This is the roof over one bay of an extracted equipment cabinet. Fitters reach through it from above to cables and pipes. Lengths run from the bay's front edge, widths from the cabinet's middle.

- Bay: 1118 mm long, 1250 mm wide. Other roofs adjoin at both ends.
- Frame: rails along both sides, 40 mm wide, with their middles at ±583 mm; M5 threads at 100 and 1018 mm. The wall panels' flanges, 1.5 mm thick, lie between roof and rails. Cross ties lie under both ends, level with the rails and so 1.5 mm below the roof.
- Two hatch covers, 755 x 240 mm, have their middles at 542 mm, ±300 mm. Each is held by two M4 screws from above, 699 mm apart along its middle line.
- The bay is kept 100 Pa below the room, so the covers must lie flat on the roof all round.
- It must fit cabinets of both hands.
- 40 a year.

A flat sheet is enough, since the frame carries the edges. It is laser-cut from DC01, 1117 x 1250 mm, which leaves 0.5 mm at each end of the bay and, as the other roofs are cut alike, 1 mm to each neighbour, then tapped and powder coated with the threads masked.

Thickness comes from sag. Held on four sides, 3 mm sheet sinks about 4 mm under its weight and the 100 Pa, and up to 1.5 mm more as its ends settle onto the ties; 1.5 mm sheet has an eighth of its bending stiffness and would sink further. The openings add to both. So the covers don't yet lie flat all round: even without the openings, the sheet dips by some 1.7 mm between a cover's two screws, along the side toward the cabinet's middle. A strip of soft foam rubber, 8 mm wide and 5 mm thick, must be glued to the roof round each opening, inside the M4 threads, to close that gap. The 3 mm also give an M4 thread four turns, so the hatches need no nuts underneath.

Each opening is 675 x 216 mm, so a cover laps it by 40 mm at the ends and 12 mm along the sides. The M4 threads sit in the wide end laps, 12 mm from the opening.

Four 5.5 mm holes match the rails. Everything is symmetrical about the cabinet's middle, so one roof serves both hands.

CAD program (OpenSCAD, mm):

```openscad
// Pump roof. x runs from the cabinet's front, 1050 mm ahead of the bay's front edge; z = 0 is the roof's top.

$fn = 96;

TUBE = 40;
SKIN = 22;  // from a panel's face to the frame
CLEAR_5 = 5.5;  // clearance hole
CAB_IN = 680;
CAB_OUT = 1930;
CAB_W = CAB_OUT - CAB_IN;
BAY = [1050, 2168];  // where the pump bay starts and ends
ROOF_T = 3;  // it limits the sag, and holds the hatches' M4 threads
POST_IN = SKIN + TUBE / 2;  // from a face to the posts' middle
POST_Y = CAB_W / 2 - POST_IN;
HATCH_X = 1592;
HATCH_Y = 300;
HATCH_W = 240;
HATCH_RIM = [40, 12];
HANDLE_L = 100;
HANDLE_SCREWS = 84;
HANDLES_APART = 615;
HATCH_SIZE = [HANDLES_APART + HANDLE_L + 40, HATCH_W];
OPENING_R = 5;
ROOF_SCREWS = [1150, 2068];  // x
eps = 0.01;


module rounded_rectangle(size, r) {
    offset(r = r)
        square([size.x - 2 * r, size.y - 2 * r], center = true);
}


// The opening under a hatch and the holes for its handles' screws
module hatch_cutout() {
    rounded_rectangle(HATCH_SIZE - 2 * HATCH_RIM, OPENING_R);
    for (i = [-1, 1])
        translate([i * (HANDLES_APART + HANDLE_SCREWS) / 2, 0])
            circle(d = 4);
}


module pump_roof() {
    difference() {
        translate([BAY[0] + 0.5, -CAB_W / 2, -ROOF_T])
            cube([BAY[1] - BAY[0] - 1, CAB_W, ROOF_T]);

        translate([0, 0, -ROOF_T - eps])
            linear_extrude(ROOF_T + 2 * eps) {
                for (x = ROOF_SCREWS, side = [-1, 1])
                    translate([x, side * POST_Y])
                        circle(d = CLEAR_5);
                for (side = [-1, 1])
                    translate([HATCH_X, side * HATCH_Y])
                        hatch_cutout();
            }
    }
}


pump_roof();
```
